- Output wheel of a worm gear, 18.5 to 1, fixed on a 9.97 mm steel shaft that has a knurl and a groove 8.4 mm across and 2 mm wide.
- Heights from the worm's plane, centres 34.5 mm.
- The shaft's lower end is at −10 mm, and its groove runs from −3.95 to −1.95 mm.
- Worm: steel, polished, two starts, right-handed, normal module 1.5, pitch diameter 9 mm, tip 11.8 mm. The gap between threads is 3.2 mm at the pitch line.
- At 6 N m peak: 204 N tangential, 79 N radial, 93 N along the shaft, either way.
- Case wall: radius 32.2 mm at the worm's plane, closing upwards by 2°. Ceiling at +7.7 mm, cover at −13 mm.
- A shim's face is at +5.0 mm. A wave washer, 12 mm bore and 17 mm outside, works below it in a gap of 0.9 mm.
- Greased for life, up to 80 °C.
- 50,000 a year, at low cost.

Two starts and 18.5 to 1 mean 37 teeth. Acetal runs well on greased steel and costs far less than bronze. The blank is moulded onto the shaft, where knurl and groove lock it, then hobbed on the shaft's journal so that the teeth run true.

The tip diameter is 63 mm and the face 12 mm. The thread gap allows thick teeth with 0.3 mm of backlash: about 25 MPa at the root at 6 N m, with life still to be tested. Above the worm's plane the tips lean in by 3°, to follow the closing wall; the clearance is about 0.7 mm.

A thick rim would mould with voids, so only 1.2 mm remains under the roots. A buttress on each side backs every root, and the 2.6 mm web stands in the worm's plane. Nine ribs a side tie the rim to the 17 mm hub against the 93 N push. A short pilot on the hub centres the wave washer and stops it being flattened.

The model, in FreeCAD:

```python
"""Worm wheel."""

import FreeCAD as App
import Part
from FreeCAD import Vector
from math import acos, asin, atan, cos, degrees, pi, radians, sin, tan

CENTRES = 34.5
MODULE = 1.5  # normal module
WORM_STARTS = 2
WORM_PITCH_D = 9
WHEEL_TEETH = 37
WHEEL_WIDTH = 12
PRESSURE_ANGLE = 20
TOOTH_GAIN = 0.4  # the plastic teeth are so much thicker than standard, and the steel thread thinner: their roots bear 17 MPa at 4 N m, 25 at 6
LEAD_ANGLE = degrees(asin(WORM_STARTS * MODULE / WORM_PITCH_D))
WORM_PITCH = pi * MODULE / cos(radians(LEAD_ANGLE))
WHEEL_PITCH_D = WHEEL_TEETH * WORM_PITCH / pi
SHIFT = (CENTRES - (WHEEL_PITCH_D + WORM_PITCH_D) / 2) / MODULE
WHEEL_TIP_D = WHEEL_PITCH_D + 2 * (1 + SHIFT) * MODULE
TUBE_D = 63
AXIS_Z = TUBE_D / 2
DRAFT = 1
INNER_HUB_Z = 38.5
OUTPUT_PLAY = 0.03
OUTPUT_BUSH = dict(bore=10, outside=13, length=10, press=0.04, flange_d=16, flange=1.5)
OUTPUT_D = OUTPUT_BUSH["bore"] - OUTPUT_PLAY  # 10 h9, for hubs bored to 10
SHIM_THICK = 0.5
WAVE_BORE = 12
WAVE_GAP = 0.9
WAVE_PILOT_D, WAVE_PILOT = WAVE_BORE - 0.2, 0.7  # a pilot on the wheel centres it, and meets the shim before the waves lie flat
SHIM_Z = INNER_HUB_Z - OUTPUT_BUSH["flange"] - SHIM_THICK
WHEEL_TOP_Z = SHIM_Z - WAVE_GAP
OUTPUT_END_Z, WHEEL_FOOT_Z = 21.5, 22
ANCHOR_D, ANCHOR_WIDTH = 8.4, 2  # groove that keys the wheel along the shaft
WHEEL_HUB_D, WHEEL_WEB, WHEEL_RIB, WHEEL_RIBS = 17, 2.6, 1.8, 9
RIB_EVERY = 4  # a rib runs from the hub into every fourth buttress, and holds the rim against the worm's push along the shaft
TIP_TAPER = 3  # above the worm's plane the tips lean in, clear of the case's drafted wall
WHEEL_RIM_D, BUTTRESS_TOP, BUTTRESS_FOOT = 53.8, 1.5, 5.5

ORIGIN, X_AXIS, Z_AXIS = Vector(0, 0, 0), Vector(1, 0, 0), Vector(0, 0, 1)


def polar(radius, angle):
    return Vector(radius * cos(radians(angle)), radius * sin(radians(angle)), 0)


def lean(height, angle=DRAFT):
    return height * tan(radians(angle))


def polygon(points):
    return Part.Face(Part.makePolygon(points + points[:1]))


def turned(points):
    """A solid of revolution about z, from its half section (radius, z)."""
    return polygon([Vector(x, 0, z) for x, z in points]).revolve(ORIGIN, Z_AXIS, 360)


ANCHOR_Z = (OUTPUT_END_Z + WHEEL_TOP_Z - ANCHOR_WIDTH) / 2


def wheel_outline():
    """The transverse section of the involute teeth, with a gap on +x."""
    pitch, tip = WHEEL_PITCH_D / 2, WHEEL_TIP_D / 2
    root, slope = tip - 2.25 * MODULE, tan(radians(PRESSURE_ANGLE)) / cos(radians(LEAD_ANGLE))
    base, gap = pitch * cos(atan(slope)), WORM_PITCH / 2 - 2 * SHIFT * MODULE * slope - TOOTH_GAIN

    def half_gap(radius):
        unwound = [tan(acos(base / r)) - acos(base / r) for r in (radius, pitch)]
        return degrees(gap / 2 / pitch + unwound[0] - unwound[1])

    step, radii = 360 / WHEEL_TEETH, (root, (root + tip) / 2, tip)
    edges = []
    for k in range(WHEEL_TEETH):
        rising = [polar(r, k * step + half_gap(r)) for r in radii]
        falling = [polar(r, (k + 1) * step - half_gap(r)) for r in reversed(radii)]
        edges += [
            Part.Arc(*rising).toShape(),
            Part.Arc(rising[-1], polar(tip, (k + 0.5) * step), falling[0]).toShape(),
            Part.Arc(*falling).toShape(),
            Part.LineSegment(falling[-1], polar(root, (k + 1) * step + half_gap(root))).toShape(),
        ]
    return Part.Wire(edges)


def wheel_rib(outline):
    """A rib along x, drafted both ways from z = 0, from its side view (radius, z)."""
    side_view = polygon([Vector(x, -WHEEL_RIB, z) for x, z in outline]).extrude(Vector(0, 2 * WHEEL_RIB, 0))
    section = polygon([Vector(0, side * (WHEEL_RIB / 2 - lean(abs(z))), z * side) for side in (1, -1) for z in (-WHEEL_WIDTH, 0, WHEEL_WIDTH)])
    return side_view.common(section.extrude(Vector(WHEEL_TIP_D, 0, 0)))


def wheel_twist(z):
    """How far the teeth have turned at that height over the worm's plane."""
    return degrees(z * tan(radians(LEAD_ANGLE)) / (WHEEL_PITCH_D / 2))


def wheel_blank():
    """The moulding, z = 0 in the plane of the worm: hub, web and rim, with ribs and buttresses on both sides."""
    low, high, half, web = WHEEL_FOOT_Z - AXIS_Z, WHEEL_TOP_Z - AXIS_Z, WHEEL_WIDTH / 2, WHEEL_WEB / 2
    r, hub, rim, anchor = OUTPUT_D / 2, WHEEL_HUB_D / 2, WHEEL_RIM_D / 2, ANCHOR_Z - AXIS_Z
    foot, top = rim - BUTTRESS_FOOT, half - 0.3
    outer_end = [(rim + 0.3, web - 0.3), (rim + 0.3, top), (rim - BUTTRESS_TOP, top)]
    buttress = wheel_rib([(foot, web - 0.3), *outer_end])
    sleeve = turned([(r, low), (hub - 0.5, low), (hub - 0.5, high), (WAVE_PILOT_D / 2, high), (WAVE_PILOT_D / 2, high + WAVE_PILOT), (r, high + WAVE_PILOT),
                     (r, anchor + ANCHOR_WIDTH), (ANCHOR_D / 2, anchor + ANCHOR_WIDTH), (ANCHOR_D / 2, anchor), (r, anchor)])
    parts = []
    for side, hub_end, rib_end in ((1, high, high - 0.6), (-1, -low, -low - 2)):
        # one side of the web, with its share of the hub and the rim
        dish = turned([(hub - 1.5, 0), (rim + 0.9, 0), (rim + 0.9, half), (rim, half), (rim - lean(half, 2), web),
                       (hub + lean(hub_end, 1.5), web), (hub, hub_end), (hub - 1.5, hub_end)])
        corners = [e for e in dish.Edges if isinstance(e.Curve, Part.Circle) and abs(e.Curve.Center.z - web) < 0.01]
        dish = dish.makeFillet(0.5, corners)
        rib = wheel_rib([(hub - 1, web - 0.3), *outer_end, (hub - 1, rib_end)])
        placed = [(dish, 0)]
        for k in range(WHEEL_TEETH):
            ribbed = k in range(0, WHEEL_RIBS * RIB_EVERY, RIB_EVERY)
            placed.append((rib if ribbed else buttress, k * 360 / WHEEL_TEETH))
        for shape, angle in placed:
            shape = shape.rotated(ORIGIN, X_AXIS, 90 - 90 * side)
            parts.append(shape.rotated(ORIGIN, Z_AXIS, wheel_twist(side * half / 2) + angle))
    return sleeve.multiFuse(parts)


# the teeth are swept over twice the width, then trimmed to the ring between the rim and the tapered tips
length = 2 * WHEEL_WIDTH
helix = Part.makeHelix(360 / wheel_twist(length) * length, length, WHEEL_PITCH_D / 2)
teeth = Part.Wire(helix.Edges).makePipeShell([wheel_outline()], True, True)
teeth.rotate(ORIGIN, Z_AXIS, -wheel_twist(length / 2))
teeth.translate(Vector(0, 0, -length / 2))
inside = WHEEL_RIM_D / 2 + 0.6
half_width = WHEEL_WIDTH / 2
taper = turned([(inside, -half_width), *[(WHEEL_TIP_D / 2 - lean(z, TIP_TAPER), z) for z in (-half_width, half_width)], (inside, half_width)])
taper.rotate(ORIGIN, Z_AXIS, wheel_twist(half_width / 2))  # its seam runs in a gap between teeth

result = wheel_blank().fuse(teeth.common(taper)).removeSplitter()
Part.show(result)
```
